- Keeps a toy rover's free-running rear axle, with a wheel pressed onto each end, from sliding sideways until a wheel rubs on the body. One sits on each side.
- Datum: outer face of the plywood side wall. The wheel's hub face is 14.5 mm outboard when the axle is centred.
- A 2 mm steel axle runs through, turning in a 2.3 mm hole in the wall.
- The hub's end face is a ring, 2.7 mm inside and 5 mm outside.
- The axle should keep about 1 mm of end play in total, shared by both sides.
- Room around the axle: 12 mm diameter.
- Turns at up to about 140 rpm under a light sideways push. Dry, indoors, no grease.
- Slipped on by a child, either way round.
- 100,000 a year.

Length is the size that matters: 14.5 mm less 0.5 mm gives 14 mm. Two of them leave the axle 1 mm of end play.

The spacer rubs dry on wood, steel and the hub, so I choose HDPE, which slides well and is cheap. It is injection moulded.

The outside is 5 mm at the wide end and tapers at 0.6° to 4.7 mm. The bore widens the same way, from 2.4 mm at the narrow end to 2.7 mm near the wide end, so its core pin draws out there. The two tapers keep the wall at about 1.15 mm up to the lead-in.

The narrowest bore still clears the 2 mm axle by 0.4 mm, so the piece floats and adds little drag. A 0.3 mm lead-in at the wide end helps it onto the axle. Either end can bear on the wood round the 2.3 mm hole or on the hub's ring, so it works both ways round.

The model, in build123d:

```python
"""Spacer, axis z. Its wide end is at z = 0, 0.5 mm off the wall's outer face when the axle is centred; -z points outboard, to the hub."""

from math import radians, tan
from build123d import *

PLY = 2.5
BOX_HALF = 13  # inner face of a side wall
WHEEL_X = 29
HUB_START = 1
LEAD_IN = 0.3
SPACER_D, SPACER_BORE, SPACER_PLAY = 5, 2.4, 0.5  # loose on the rear axle, between wall and hub
SPACER_LENGTH = WHEEL_X + HUB_START - BOX_HALF - PLY - SPACER_PLAY
SLIGHT_DRAFT = 0.6
SLOPE = tan(radians(SLIGHT_DRAFT))

with BuildPart() as spacer:
    with BuildSketch():
        Circle(SPACER_D / 2)
    extrude(amount=-SPACER_LENGTH, taper=SLIGHT_DRAFT)
    with BuildSketch(Plane.XZ):
        r, mouth_r = SPACER_BORE / 2, SPACER_BORE / 2 + SPACER_LENGTH * SLOPE
        Polygon((0, -SPACER_LENGTH), (r, -SPACER_LENGTH), (mouth_r, -LEAD_IN), (mouth_r + LEAD_IN, 0), (0, 0), align=None)
    revolve(axis=Axis.Z, mode=Mode.SUBTRACT)

result = spacer.part
```
